- Carries a drone's two legs and its camera gimbal, and is the one part meant to give in a hard landing.
- Datum: the plate's centre; x across, y fore and aft.
- Hangs on four M4 studs at (±62, ±50).
- Each leg's drive is a block 26 mm wide, under the plate from x = 56 to 131, with M2.5 threads at x = 59.5 and 125, y = ±10.6; mirrored on the other side.
- The gimbal, 0.9 kg, hangs on M3 pillars at (±44, ±53).
- Landing: 5.5 kg at 1.5 m/s, or 6.2 J. The skids push up at x = ±181.
- Leads must pass through near the middle.
- Outdoors; 100 a year.

The plate must store 6.2 J and spring back, which asks for high strength in a thin section. I take 3 mm 7075-T6.

A field of 140 x 124 mm covers studs and pillars, and a 28 mm beam, 258 mm long, reaches out over the leg drives. Those blocks stiffen the beam, so the bending happens between the studs. Three windows of 58 x 22 mm make that part softer and let the leads through.

With 310 N under each skid, 119 mm outside the studs, the moment is 36.9 N m, and the plate stores about 6 J. Between the windows 58 mm of metal remains: 36.9 N m / 87 mm³ = 424 MPa, against roughly 500 MPa at yield. 6061 would stay bent. The margin is modest, so a drop test must confirm it.

A water jet cuts outline and windows, with 8 mm radii where beam meets field, and their edges are then smoothed. A laser would leave a softened edge with fine cracks on 7075, from which a spring stressed this high can break. The leg drives' holes are drilled in a jig. Anodising protects it all over.

The part in FreeCAD (millimetres):

```python
"""Belly plate."""

import FreeCAD as App
import Part
from FreeCAD import Vector

CLEAR = {2: 2.2, 2.5: 2.7, 3: 3.2, 4: 4.3}
PLATE_T = 3
PLATE = (140, 124)
BEAM = (258, 28)
STUDS = (62, 50)
PIVOT_X = 116
RETRACT_MOUNTS = [(9, 10.6), (-56.5, 10.6)]
PILLARS = (44, 53)


def corners(x, y):
    return [(x, y), (-x, y), (-x, -y), (x, -y)]


def slab(x, y):
    """A plate-thick block centred on the origin in x and y."""
    return Part.makeBox(x, y, PLATE_T, Vector(-x / 2, -y / 2, 0))


def upright(shape):
    """The edges that run through the thickness."""
    return [e for e in shape.Edges if e.BoundBox.ZLength > PLATE_T / 2]


def drill(shape, places, diameter):
    """Holes through the plate at each place."""
    return shape.cut([Part.makeCylinder(diameter / 2, PLATE_T, Vector(x, y, 0)) for x, y in places])


RETRACT_SCREWS = [(side * (PIVOT_X + x), way * y) for side in (1, -1) for x, y in RETRACT_MOUNTS for way in (1, -1)]

plate = slab(*PLATE).fuse(slab(*BEAM)).removeSplitter()
plate = plate.makeFillet(8, [e for e in upright(plate) if abs(e.CenterOfMass.x) < BEAM[0] / 2 - 1])
plate = plate.makeFillet(2, [e for e in upright(plate) if abs(e.CenterOfMass.x) > BEAM[0] / 2 - 1])

window = slab(58, 22)
window = window.makeFillet(8, upright(window))
plate = plate.cut([window.translated(Vector(0, y, 0)) for y in (-36, 0, 36)])

for places, size in ((STUDS, 4), (PILLARS, 3)):
    plate = drill(plate, corners(*places), CLEAR[size])
plate = drill(plate, RETRACT_SCREWS, CLEAR[2.5])

result = plate
Part.show(result)
```
